Four a year are wanted of a hub that lets an undriven track wheel spin on a fixed axle. With the track's middle plane as datum and outward positive, two 8 × 22 × 7 mm bearings lie at -14 to -7 and 1.5 to 8.5 mm, with a spacer between their inner rings. The wheel is a stack that starts at -7.8 mm: a 1.8 mm web, a 12 mm sprocket with a 27.1 mm bore, and another 1.8 mm web, drawn together by five M3 screws on a 41 mm circle from outside. Ribs on the inner web start 24.5 mm from the axis. A push-in cap with a 22 mm spigot closes the outer end at 13.5 mm. The wheel may land with 220 N, in mud and water.

The wheel's load falls at the middle plane, between the two bearings, so the hub can be a thin sleeve. It is turned from 6061, 26.95 mm outside to centre the sprocket, with about 2.5 mm of wall over the bearings.

Because the outer rings turn with the wheel, they are pressed into 21.99 mm seats. A 19.5 mm land between the seats gives the first bearing its shoulder. The land ends 0.4 mm short of the second bearing, which stops on the spacer instead; otherwise shoulder and spacer would fight over its position.

A 47 mm flange, 4 mm thick, backs the wheel stack and has the five M3 threads cut right through. It stays 1 mm inside the ribs. The outer seat runs on to the hub's end, so the same bore takes the cap's spigot.

CAD program (CadQuery, mm):

```python
"""Idler hub."""

import cadquery as cq

LEAD = 0.5  # lead-in chamfer
SEAT_PRESS = 0.01
DISC_WEB = 1.8
SPROCKET_W = 12
WHEEL_SCREWS, WHEEL_SCREW_R, WHEEL_SCREW_ANGLE = 5, 20.5, 18
HUB_D, HUB_FLANGE_D, HUB_FLANGE_T, HUB_IN, HUB_OUT, HUB_RECESS = 27, 47, 4, -14, 13.5, 5
HUB_SEAT = -SPROCKET_W / 2 - DISC_WEB
WHEEL_BEARING = (8, 22, 7)  # bearing 608: bore, outside, width
IDLER_SPAN = HUB_OUT - HUB_RECESS - HUB_IN - 2 * WHEEL_BEARING[2]
LAND_RELIEF = 0.4  # the second bearing of a pair stops on the spacer, so far short of its shoulder

CAP_SEAT = WHEEL_BEARING[1] - SEAT_PRESS
IDLER_LAND = (HUB_IN + WHEEL_BEARING[2], HUB_IN + WHEEL_BEARING[2] + IDLER_SPAN - LAND_RELIEF)


def make_idler_hub():
    inner, outer = IDLER_LAND
    body = HUB_D - 0.05
    flange = (
        cq.Workplane("XY", origin=(0, 0, HUB_SEAT))
        .circle(HUB_FLANGE_D / 2)
        .extrude(-HUB_FLANGE_T)
        .faces("<Z")
        .edges()
        .chamfer(LEAD)
    )
    return (
        cq.Workplane("XY", origin=(0, 0, HUB_IN))
        .circle(body / 2)
        .extrude(HUB_OUT - HUB_IN)
        .union(flange)
        # bearing seats on either side of the land
        .faces(">Z")
        .workplane()
        .cboreHole(19.5, CAP_SEAT, HUB_OUT - outer)
        .faces("<Z")
        .workplane()
        .hole(CAP_SEAT, inner - HUB_IN)
        .faces("<Z or >Z")
        .edges()
        .chamfer(LEAD)
        # M3 wheel screws, threaded through the flange
        .copyWorkplane(cq.Workplane("XY", origin=(0, 0, HUB_SEAT)))
        .polarArray(WHEEL_SCREW_R, WHEEL_SCREW_ANGLE, 360, WHEEL_SCREWS)
        .hole(3, HUB_FLANGE_T)
    )


result = make_idler_hub()
```
